- Purpose: join a robot's two torso side plates to the fork that the waist drive turns.
- Datum: middle of the waist axis; x along it, y backward, z up.
- Fork: its flat top is at z 28.5, y -22 to 2, with 2.7 mm holes at x ±17, y -17 and -3. Screws come from below.
- Side plates: inner faces at x ±24.5, with 2.7 mm holes at y ±9, z 41.5. Screws come from outside, and the inside is closed by then.
- A computer board's lower edge hangs at z 43, between x -9.5 and -7.9.
- The torso leans 60 degrees forward and 35 back. The drive stays put; its top is 20.1 mm above the axis and runs far back.
- Peak torque: 5.2 N m about the waist axis.
- Make four a year.

Three faces have to be joined, one below and two at the sides, so the part is a U of 2 mm 5052-H32, laser-cut and folded, 49 mm wide outside to fill the gap between the side plates.

Leaning back limits the web. It ends 4 mm behind the axis; at 35 degrees its lower edge is then 21 mm above the axis, about 0.9 mm over the drive. The rear side screws sit at y 9, though, beyond that edge. So the flanges step back to y 14 once they are clear above the web.

All screws arrive from outside a closed box, so every hole ends up at 4.2 mm for a self-clinching M2.5 nut: four in the web and two in each flange. Laser-cut at that size, the web's four holes would end only 1.4 mm short of the bends, less than the sheet's thickness; folding would pull them oval, and a clinching nut needs a round hole. So the program has these four at 3 mm, as they are laser-cut, and they are drilled to 4.2 mm after folding, before the nuts go in. The drill takes off 0.6 mm all round, and any slight pull with it. The web's rows are 14 mm apart, and 5.2 N m pulls about 371 N on a pair. The flanges rise 16 mm, which leaves 5 mm above their screws.

The part in CadQuery (millimetres):

```python
"""Torso floor.

x and y count from the middle of the waist axis; z = 0 is the web's inner face, FLOOR_H (30.5) above that axis.
Only WAIST_Y and SHELF_SCREW_Y count from the shoulder line, 16 behind the waist axis.
"""

import cadquery as cq

SHEET, BEND = 2, 2  # every bracket's thickness and inside radius
CLINCH_HOLE = 4.2  # for M2.5 self-clinching nuts
CLINCH_PILOT = 3  # the web's holes as laser-cut: close to the bends, they are drilled to CLINCH_HOLE after folding
WAIST_Y = -16
WAIST_REACH, WAIST_WEB = 26.5, (-22, 2)  # the web lies ahead of the axis, so that the torso can arch back
WAIST_BOLTS = [(x, y) for x in (-17, 17) for y in (-17, -3)]
TORSO_IN = 24.5
FLOOR_H, FLOOR_END, FLOOR_WING = WAIST_REACH + 2 * SHEET, 4, 14  # from the waist axis to the ends of its web and its flanges
SHELF_SCREW_H = 41.5
SHELF_SCREW_Y = (WAIST_Y - 9, WAIST_Y + 9)


def channel(inside, floor, top):
    """A folded U along y, whose web has its inner face at floor."""
    outer = (
        cq.Workplane("XY", origin=(0, 0, floor - SHEET))
        .box(inside + 2 * SHEET, 60, top - floor + SHEET, centered=(True, True, False))
        .edges("|Y and <Z")
        .fillet(BEND + SHEET)
    )
    inner = (
        cq.Workplane("XY", origin=(0, 0, floor))
        .box(inside, 60, top - floor, centered=(True, True, False))
        .edges("|Y and <Z")
        .fillet(BEND)
    )
    return outer.cut(inner)


top = SHELF_SCREW_H + 5 - FLOOR_H
wing = (
    cq.Workplane("YZ")
    .polyline([
        (WAIST_WEB[0], -SHEET),
        (FLOOR_END, -SHEET),
        (FLOOR_END, BEND + 1),
        (FLOOR_WING, BEND + 4),
        (FLOOR_WING, top),
        (WAIST_WEB[0], top),
    ])
    .close()
    .extrude(30, both=True)
    .edges("|X and (>Y or >Z)")
    .fillet(2)
)
shelf_holes = (
    cq.Workplane("YZ")
    .pushPoints([(y - WAIST_Y, SHELF_SCREW_H - FLOOR_H) for y in SHELF_SCREW_Y])
    .circle(CLINCH_HOLE / 2)
    .extrude(30, both=True)
)
waist_holes = cq.Workplane("XY").pushPoints(WAIST_BOLTS).circle(CLINCH_PILOT / 2).extrude(30, both=True)

result = channel(2 * (TORSO_IN - SHEET), 0, top).intersect(wing).cut(shelf_holes).cut(waist_holes)
```
